The contactors and terminal strip of a transfer switch are wired together on the bench and then go into the cabinet in one piece. This plate carries them, and later the circuit board, up to 3 kg in all.

Datum: midway between the two lower cabinet studs, x right, z up. The M5 studs are at x = ±69, z = 0 and 217. Nuts on them seat the plate 5.5 mm off the cabinet's back, and nothing behind it can be reached afterwards.

M4 screws from the front hold:
- contactor rail: ±67, 111
- terminal strip: -78, 18 and 78, 32
- charger strap: -77, 79
- board cover: ±64, 205

They reach up to 5.1 mm past the plate's front face. Four press-in standoffs for 4.2 mm holes carry the circuit board at ±47.5, z = 196 and 222.

The plate enters through a clear opening 180 mm wide and 250 mm high. In place, it must stay right of x = -85, where the charger stands, and above z = -24. Indoors, up to 55 °C inside. We build 3,000 a year.

The M4 screws go in from the front and the back is out of reach, so the plate needs its own threads. It is 1.52 mm galvanised DX51D, punched on a turret press, which makes the holes and draws the thread collars without a dedicated tool. The zinc makes painting unnecessary.

In 1.52 mm an M4 screw finds only two turns. Each of the seven threaded holes therefore has a collar, 1.4 mm deep on the back, for 2.92 / 0.7 = 4 turns. Collars and screw ends both fit in the 5.5 mm behind the plate.

The plate is 166 mm wide, which keeps its left edge 2 mm from the charger and leaves 5 mm from the strip's screws to the edges. Its height is 248 mm, so it passes the 250 mm opening with 1 mm to spare above and below. It runs from z = -21 to 227.

The stud holes are 6 mm, so an M5 stud may stand 0.5 mm off its place. The standoff holes are 4.2 mm.

The model, in CadQuery:

```python
"""Mounting plate, seen from the front: x right, y up, back face at z = 0.

The brief's datum is at y = 59, so a height z in the brief is y = z + 59 here.
"""

import cadquery as cq

HEAVY = 1.52
PLATE_W, PLATE_Z0, PLATE_Z1 = 166, 38, 286
STUD_HOLE = 6
STUDS = [(x, z) for z in (59, 276) for x in (-69, 69)]
COLLAR_H = 1.4  # extruded and tapped M4
RAIL_Z = 170
RAIL_SCREWS = [(x, RAIL_Z) for x in (-67, 67)]
BOARD_Z = 242
STANDOFF_D = 4.2
BOARD_HOLES = [(x, y) for y in (13, 39) for x in (-47.5, 47.5)]
SHIELD_Z = 233
SHIELD_NOTCH, SHIELD_FOOT_H = 25, 12
SHIELD_SCREWS = [(x, SHIELD_Z + SHIELD_NOTCH + SHIELD_FOOT_H / 2) for x in (-64, 64)]
CHARGER_Z = 138
STRAP_SCREW = (-77, CHARGER_Z)
STRIP_Z = 84
STRIP_END = 78
STRIP_SCREWS = [(s * STRIP_END, STRIP_Z + s * 7) for s in (-1, 1)]
PLATE_TAPS = [*RAIL_SCREWS, *STRIP_SCREWS, *SHIELD_SCREWS, STRAP_SCREW]

# Tapped M4 collars under a sheet that lies on z = 0.
collars = cq.Workplane("XY").pushPoints(PLATE_TAPS).circle((4 + HEAVY) / 2).extrude(-COLLAR_H)

result = (
    cq.Workplane("XY")
    .center(0, (PLATE_Z0 + PLATE_Z1) / 2)
    .rect(PLATE_W, PLATE_Z1 - PLATE_Z0)
    .extrude(HEAVY)
    .union(collars)
    .faces(">Z")
    .workplane(origin=(0, 0, 0))
    .pushPoints(STUDS)
    .hole(STUD_HOLE)
    .pushPoints([(x, BOARD_Z + y) for x, y in BOARD_HOLES])
    .hole(STANDOFF_D)
    .pushPoints(PLATE_TAPS)
    .hole(4)
)
```
